Design the front of a servo driver, 40 mm wide and 150 high. From its lower front left corner (x right, y back, z up), these come through, given as x, z and size: power headers at 10.1, 90 (10 x 34, with ears 3.2 wide at x = 7.8, from z = 70 to 108.8) and 10.1, 42 (10 x 39); earth terminal, 8.6 wide, with screws at 8.5, 6.5 and 16; lamp at 8, 66.8 (2.4); sockets at 29.8, 113.4 (3.9 x 7.7), 28.9, 101.7 and 89.7 (6.2 x 8.8), 30.2, 57.5 (10 x 52.4), 27.8, 21.7 (8 x 11.6), 26, 8 (12.4 x 7.4) and 20, 116.6 (6.4 x 3.4). Digits (29 x 8.5) sit at z = 140, five 3.6 mm keys at z = 125.5, pitch 5.8, on a rubber strip 6 high and 1 thick. Their board lies at y = 10, with 2.2 mm tapping screws at 7 and 33, 132.2 and at 22, 110.5. A 1.4 mm thick door with side catches and detents, above z = 119, turns on 2.6 mm pins at y = 5.9, z = 146.8. The covers start at y = 20, with catch edges at y = 25, x = 16.4 and 32, top and bottom. Make 100,000 a year.

So many openings in one face call for injection moulding. I use PC-ABS V0, as live terminals sit behind it. The face is 2 mm thick, or 1.6 mm behind the door and 1.3 mm in the shallow reliefs for the plugs' hoods, and the outside has 1.5° of draft.

Above z = 118.75 the face steps back to y = 2.6. That leaves 1.2 mm between this panel and the door, enough for keys that stand 1 mm out. The panel's sides are narrowed to x = 1.8 and 38.2, so the door's sides lie beside them, and carry 2.8 mm pivot holes. Shallow pockets take the door's catches and let its detents run.

The header windows are 1.4 mm wider than the headers, because those are fixed to a board and not to the bezel. The digits' window is 1 mm smaller than the display each way and hides its edge. Three posts reach back to y = 10 with 1.7 mm holes for the tapping screws; the lowest takes the push of a plug in the socket beside it. Four hooks snap into the covers, and slides above and below form their barbs. The pivot holes and the catches' pockets need a slide on each side too.

The model, in CadQuery:

```python
"""Bezel."""

from math import radians, tan
import cadquery as cq

WIDTH = 40
HEIGHT = 150
WALL, DRAFT, GAP, ROOT_R = 1.6, 1, 0.2, 0.6  # mouldings
EARTH_X = 8.5
EARTH_W = 8.6
BEZEL_Y = 20
BARB, SNAP_W, TONGUE_T = 0.6, 5, 1.4
BEZEL_TONGUES = (16.4, 32)
BEZEL_CATCH_Y = 25
BARB_L = 3
FACE_T, BEZEL_DRAFT, BEZEL_R, RELIEF = 2, 1.5, 1.5, 0.7
FLAP_Z = 119
FLAP_TOP = 149
CHEEK_Y = 6.4
CHEEK_KNEE = 124
PIVOT_Y, PIVOT_Z, EAR_R, PIVOT_D, PIVOT_L = 5.9, 146.8, 3, 2.6, 1.3
PANEL_Y, PANEL_X = 2.6, 1.8  # the key panel behind the flap
CATCH_Y = 5.2
CATCH_Z = 125.5
CATCH_D = 1.6
CATCH_H = 0.35
DETENT_AT = (3.15, 144.5)
DETENT = 1.8
DETENT_LAND = 147.8
FLAP_PLAY = 0.25
DIGITS_Z, DIGITS = 140, (29, 8.5, 5.5)
KEY_Z = 125.5
KEY_PITCH = 5.8
KEYS = 5
KEY_D = 3.6
KEY_WEB = 1
KEY_STRIP = 6
KEY_XS = [WIDTH / 2 + (k - (KEYS - 1) / 2) * KEY_PITCH for k in range(KEYS)]
DISPLAY_SCREWS = [(7, 132.2), (WIDTH - 7, 132.2), (22, 110.5)]  # the third takes the USB plug's push
MONITOR_Z, MONITOR = 116.6, (6.4, 3.4)
WAY = 5
TERMINAL_X = 10.1
HEADER_W = 10
HEADER_ENDS = 9
XA_Z, XA_WAYS, XB_Z, XB_WAYS = 90, 5, 42, 6
LAMP_AT, LAMP_D = (8, 66.8), 2.4
USB_AT = (29.8, 113.4)
USB = (3.9, 7.7)
LINK_X, LINK_ZS, LINK, LINK_TOP = 28.9, (101.7, 89.7), (6.2, 8.8), 108
IO_AT = (30.2, 57.5)
IO_FLANGE = (10, 52.4)
SCALE_AT, SCALE = (27.8, 21.7), (8, 11.6)
ENCODER_AT, ENCODER = (26, 8), (12.4, 7.4)  # IEEE 1394 shell
DISPLAY_Y = 10


def about(centre, size):
    return centre - size / 2, centre + size / 2


def across(x):
    """Sketch plane at x: its axes are y and z."""
    return cq.Workplane("YZ", origin=(x, 0, 0))


def block(xs, ys, zs, r=0):
    """A box between three pairs of faces; r rounds its edges along y."""
    size = [abs(b - a) for a, b in (xs, ys, zs)]
    body = cq.Workplane("XY").box(*size).translate(tuple(sum(pair) / 2 for pair in (xs, ys, zs)))
    return body.edges("|Y").fillet(r) if r else body


def fall(run, angle=DRAFT):
    return run * tan(radians(angle))


def level(depth, top):
    """The height that lies so far inside the driver's top or bottom."""
    return HEIGHT - depth if top else depth


TONGUE = (WALL + GAP + 0.1, WALL + GAP + 0.1 + TONGUE_T)  # depth of a tongue's two faces under the outside


def tongue(x, points):
    """A snap tongue from its side view, whose corners start at the tip and end at the root; its flanks have draft."""
    tip, root = points[0][0], points[-1][0]
    half = SNAP_W / 2 + fall(abs(root - tip), 0.7)
    flanks = (
        cq.Workplane("XY")
        .polyline([(x - SNAP_W / 2, tip), (x - half, root), (x + half, root), (x + SNAP_W / 2, tip)])
        .close()
        .extrude(HEIGHT)
    )
    return across(x).polyline(points).close().extrude(half, both=True).intersect(flanks)


def cheek(x, depth, grow):
    """The flap's side, from its outline (y, z)."""
    return (
        across(x)
        .polyline([
            (-grow, FLAP_Z - grow),
            (0.5 + grow, FLAP_Z - grow),
            (CHEEK_Y + grow, CHEEK_KNEE - grow),
            (CHEEK_Y + grow, PIVOT_Z),
            (PIVOT_Y, PIVOT_Z + EAR_R + grow),
            (-grow, FLAP_TOP + grow),
        ])
        .close()
        .extrude(depth)
        .union(across(x).moveTo(PIVOT_Y, PIVOT_Z).circle(EAR_R + grow).extrude(depth))
    )


def header_length(ways):
    return ways * WAY + HEADER_ENDS


def bezel_room():
    """The room inside steps in behind the key panel and the flap's cheeks."""
    shoulder = PIVOT_Y + EAR_R + FLAP_PLAY + WALL
    steps = []
    for front, xs, zs in (
        (FACE_T, (WALL, WIDTH - WALL), (WALL, FLAP_Z - WALL)),
        (shoulder, (WALL, WIDTH - WALL), (WALL, HEIGHT - WALL)),
        (PANEL_Y + WALL, (PANEL_X + 1, WIDTH - PANEL_X - 1), (WALL, HEIGHT - WALL)),
    ):
        profile = cq.Sketch().rect(xs[1] - xs[0], zs[1] - zs[0]).vertices().fillet(2 * ROOT_R)
        steps.append(
            cq.Workplane("XZ", origin=(sum(xs) / 2, BEZEL_Y, sum(zs) / 2))
            .placeSketch(profile)
            .extrude(BEZEL_Y - front, taper=BEZEL_DRAFT)
        )
    return steps[0].union(steps[1]).union(steps[2])


bezel = (
    cq.Workplane("XZ", origin=(WIDTH / 2, BEZEL_Y, HEIGHT / 2))
    .rect(WIDTH, HEIGHT)
    .extrude(BEZEL_Y, taper=BEZEL_DRAFT)
    .faces("<Y")
    .edges("|Z")
    .fillet(BEZEL_R)
    .cut(bezel_room())
    .cut(block((-1, WIDTH + 1), (-1, PANEL_Y), (FLAP_Z - FLAP_PLAY, HEIGHT + 1)))
)

for x, way in ((PANEL_X, -1), (WIDTH - PANEL_X, 1)):
    depth = way * (PANEL_X + 1)
    recess = cheek(x, depth, FLAP_PLAY).union(
        block((x, x + depth), (0, PIVOT_Y + EAR_R + FLAP_PLAY), (PIVOT_Z, HEIGHT + 1))
    )
    pivot = across(x).moveTo(PIVOT_Y, PIVOT_Z).circle((PIVOT_D + GAP) / 2).extrude(-way * (PIVOT_L + 0.5))
    bezel = (
        bezel.cut(recess)
        .cut(pivot)
        .cut(block((x, x - way * CATCH_H), about(CATCH_Y, CATCH_D), about(CATCH_Z, CATCH_D + 1)))
        # the detent's nub runs free below the top corner
        .cut(block((x, x - way * CATCH_H), (0, DETENT_AT[0] + DETENT / 2), (DETENT_AT[1] - DETENT / 2, DETENT_LAND)))
    )

for top, root in ((0, FACE_T), (1, PANEL_Y + WALL)):  # snap hooks
    tip = BEZEL_CATCH_Y + BARB_L
    outer, crest, wall = level(TONGUE[0], top), level(WALL - BARB + 0.1, top), level(WALL - 0.3, top)
    for x in BEZEL_TONGUES:
        bezel = bezel.union(tongue(x, [
            (tip, level(TONGUE[1] - 0.3, top)),
            (tip, outer),
            (BEZEL_CATCH_Y + 0.8, crest),
            (BEZEL_CATCH_Y, crest),
            (BEZEL_CATCH_Y, outer),
            (BEZEL_Y, outer),
            (BEZEL_Y, wall),
            (root - 0.3, level(WALL + 0.3, top)),
            (root - 0.3, level(TONGUE[1] + 0.15, top)),
        ]))

# ledges that locate the key pad
bezel = bezel.union(
    cq.Workplane("ZX", origin=(0, PANEL_Y + WALL, 0))
    .pushPoints([(z, WIDTH / 2) for z in about(KEY_Z, KEY_STRIP + 1 + GAP)])
    .rect(1, KEY_XS[-1] - KEY_XS[0] - 4)
    .extrude(KEY_WEB, taper=DRAFT)
)

for x, z in DISPLAY_SCREWS:
    root = PANEL_Y + WALL if z > FLAP_Z else FACE_T
    foot = cq.Workplane("ZX", origin=(x, root, z))
    bezel = bezel.union(foot.circle(4.4 / 2).extrude(DISPLAY_Y - root, taper=DRAFT))
    bezel = bezel.cut(foot.circle(1.7 / 2).extrude(DISPLAY_Y - root))

# shallow reliefs for the plugs' hoods
for xs, zs in (
    ((23, LINK_X), (IO_AT[1] + IO_FLANGE[1] / 2, LINK_TOP)),
    ((18, IO_AT[0]), about(IO_AT[1], IO_FLANGE[1])),
    ((18, SCALE_AT[0] + 6), about(SCALE_AT[1], SCALE[1] + 2)),
    ((16.5, ENCODER_AT[0]), about(ENCODER_AT[1], 6)),
):
    bezel = bezel.cut(block(xs, (0, RELIEF), zs))

# windows
for xs, zs, r in (
    (about(TERMINAL_X + 0.2, HEADER_W + 1.4), about(XA_Z, header_length(XA_WAYS) + 1.6), 1.2),
    (about(TERMINAL_X + 0.2, HEADER_W + 1.4), about(XB_Z, header_length(XB_WAYS) + 1.6), 1.2),
    (about(TERMINAL_X - 2.3, 4), about(XA_Z - 0.6, header_length(XA_WAYS) + 5.6), 0.8),
    (about(EARTH_X + GAP, EARTH_W + 1.4), (WALL + 0.6, XB_Z - header_length(XB_WAYS) / 2), 0.5),
    (about(USB_AT[0], USB[0] + 1.1), (LINK_ZS[0], USB_AT[1] + USB[1] / 2 + 0.4), 0),
    (about(LINK_X, LINK[0] + 0.6), (IO_AT[1], LINK_ZS[1] + LINK[1] / 2 + 0.3), 0),
    (about(LINK_X, LINK[0] + 0.6), (LINK_ZS[0] - LINK[1] / 2 - 0.3, LINK_TOP), 0),
    (about(IO_AT[0], IO_FLANGE[0] + 0.6), about(IO_AT[1], IO_FLANGE[1] + 0.8), 0),
    (about(SCALE_AT[0], SCALE[0] + 2), about(SCALE_AT[1], SCALE[1] + 1.6), 1),
    (about(ENCODER_AT[0], ENCODER[0] + 2), about(ENCODER_AT[1], ENCODER[1] + 1.6), 0.5),
    ((ENCODER_AT[0], ENCODER_AT[0] + 9.8), about(ENCODER_AT[1], 6), 0.5),
    (about(WIDTH / 2, DIGITS[0] - 1), about(DIGITS_Z, DIGITS[1] - 1), 0.5),
):
    bezel = bezel.cut(block(xs, (0, PANEL_Y + WALL), zs, r))

bezel = bezel.cut(
    cq.Workplane("XZ").moveTo(*LAMP_AT).circle(LAMP_D / 2 + GAP).extrude(-(PANEL_Y + WALL))
).cut(
    cq.Workplane("XZ")
    .pushPoints([(x, KEY_Z) for x in KEY_XS])
    .circle(KEY_D / 2 + GAP)
    .extrude(-(PANEL_Y + WALL))
)

# window of the monitor socket
monitor_bottom = MONITOR_Z - MONITOR[1] / 2 - 0.4
bezel = bezel.cut(
    cq.Workplane("ZX", origin=(WIDTH / 2, 0, (monitor_bottom + FLAP_Z) / 2))
    .rect(FLAP_Z - monitor_bottom, MONITOR[0] + 0.8)
    .extrude(PANEL_Y + WALL, taper=DRAFT)
)

result = bezel
```
